The upper hinge of a prosthetic wrist needs its pin: one per hand, ten a year. It is fixed in the hand and turns ±30° in a plain bush in the forearm's ear.

Take z = 0 at the top of the M5 threaded insert in the hand, which is 6 mm deep. From there up:

- z 0 to 3.5: a reamed 6 mm seat in the hand's nylon block
- z 3.5 to 4.3: a free gap
- z 4.3 to 9.3: the ear with its bush, 6 mm bore; the bush's flange on top is 10 mm across

The side load at the ear is 50 N, jolts included. The pin must not clamp the bush, because another joint sets the wrist's friction. It has to go in and come out from above with a screwdriver.

The pin must be a bearing and a screw at once, and the thread should not see the side load. So a plain 5.94 mm journal runs from the insert to the head and stands 3.5 mm deep in the block's seat. With 50 N at the middle of the ear, 2.9 mm above the block, the journal bends with 145 N·mm / 20.6 mm³ = 7 MPa. The thread only holds it down. The bush drags the pin to and fro as the wrist turns, so the thread goes in with a drop of low-strength thread lock, which a screwdriver still breaks.

The journal is 9.5 mm long. It seats on the insert and leaves the head 0.2 mm above the bush's flange, so tightening can't clamp the bush. The M5 end is 6 mm long, with a relief under the shoulder so that this seats flat.

I turn it from 7075 aluminium, journal and thread in one chucking so that they run true. The head is 8 mm across with a 1 mm slot, and the pin is anodised.

The part in CadQuery (millimetres):

```python
"""Wrist pivot. The upper journal, which seats on its insert. Z = 0 at the journal's end."""

import cadquery as cq

LEAD_IN = 0.3
EAR_THICK = 4.2
EAR_GAP = 0.8
BUSH_FLANGE = 0.8
PIVOT_HEAD_D, PIVOT_HEAD, PIVOT_SLOT = 8, 2.4, (1, 1.2)
PIVOT_D, PIVOT_THREAD_LENGTH, PIVOT_SINK, PIVOT_PLAY = 5.94, 6, 3.5, 0.2  # the journal stands in the carpal block, so its thread isn't bent
PIVOT_JOURNAL = PIVOT_SINK + EAR_GAP + EAR_THICK + BUSH_FLANGE + PIVOT_PLAY
INSERT_M5 = (5, 6, 6)
M5_CHAMFER = 0.5
M5_RELIEF = (3.8, 1.4)
UP = (True, True, False)


def m5_shank(length):
    """The half section of an M5 end, from its tip to its shoulder at Z = 0."""
    r, (neck, relief) = INSERT_M5[0] / 2, M5_RELIEF
    return [(r - M5_CHAMFER, -length), (r, M5_CHAMFER - length), (r, -relief), (neck / 2, -relief), (neck / 2, 0)]


def slotted(profile, slot):
    """A screw turned to a half section, and slotted across its head."""
    (width, depth), top = slot, max(z for _, z in profile)
    cutter = cq.Workplane("XY", origin=(0, 0, top - depth)).box(20, width, 2 * depth, centered=UP)
    return turned(*profile).cut(cutter)


def turned(*profile):
    """A round piece from its half section (r, z)."""
    return cq.Workplane("XZ").polyline(profile).close().revolve(360, (0, 0, 0), (0, 1, 0))


head, top = PIVOT_HEAD_D / 2, PIVOT_JOURNAL + PIVOT_HEAD

result = slotted([(0, -PIVOT_THREAD_LENGTH), *m5_shank(PIVOT_THREAD_LENGTH), (PIVOT_D / 2, 0), (PIVOT_D / 2, PIVOT_JOURNAL), (head, PIVOT_JOURNAL),
                (head, top - LEAD_IN), (head - LEAD_IN, top), (0, top)], PIVOT_SLOT)
```
